A gripper's lead screw moves two finger cranks at once through this sliding block, pushing with up to 60 N, thousands of times a season; 20 are needed a year. The screw's brass nut, 6.04 mm across and 11 mm long, is pressed into it, and the aluminium cranks end in round heads 6 mm across and 8 mm thick, whose centres move between 12.5 and 15.1 mm to each side of the screw's axis. It runs in a channel 36 mm wide at its narrowest and 8.2 mm deep, between stops 25.1 mm apart that must limit the stroke to 14.1 mm. When it rests on the lower stop, the crank centres lie 5.5 mm above that stop.

The stops and the stroke leave 25.1 - 14.1 = 11 mm for the block's height, which also covers the whole nut. It is 8 mm thick, so the channel guides it with 0.1 mm on each side.

Each crank head swings on an arc, so it needs a slot and not a hole. The slots are 6.08 mm high, open at the ends and 8.5 mm deep. At 33 mm overall width the heads' centres stay inside them through the whole stroke, so the jaws always bear on them.

The jaws beside a slot are 2.46 mm thick. Half the push, 30 N, acts at most 4.9 mm from where the 2.2 mm corner radius ends: about 18 MPa.

Free-cutting brass mills cleanly and slides well on aluminium cranks. The nut's bore is reamed to 6.02 mm, with 0.99 mm of wall at its thinnest. A bore of 6 mm would be 0.04 mm under the nut and too tight for this wall: reckoned as a ring 8 mm across, it would be stretched to about 410 MPa, past the yield of half-hard brass at about 310 MPa. At 0.02 mm under the nut the stress is half that, about 205 MPa, and the press still holds the nut against far more than 60 N.

The part in CadQuery (millimetres):

```python
"""Crosshead."""

import cadquery as cq

LINK_THICK = 8
CRANK_HEAD = 6
LEAD_NUT = 6
CROSSHEAD, CROSSHEAD_HIGH = 33, 11

SLOT_DEEP = CROSSHEAD / 2 - 8

crosshead = (
    cq.Workplane("XY")
    .box(CROSSHEAD, LINK_THICK, CROSSHEAD_HIGH)
    .cut(
        cq.Workplane("XZ")
        .rarray(CROSSHEAD - SLOT_DEEP, 1, 2, 1)
        .rect(SLOT_DEEP, CRANK_HEAD + 0.08)
        .extrude(LINK_THICK / 2, both=True)
    )
    # the inner corners of both slots
    .edges("|Y")
    .filter(lambda e: abs(e.Center().x) < CROSSHEAD / 2 - 1)
    .fillet(2.2)
    .faces(">Z")
    .workplane(origin=(0, 0, 0))
    .hole(LEAD_NUT + 0.02)  # 0.02 under the nut, which is 6.04 across
)

result = crosshead
```
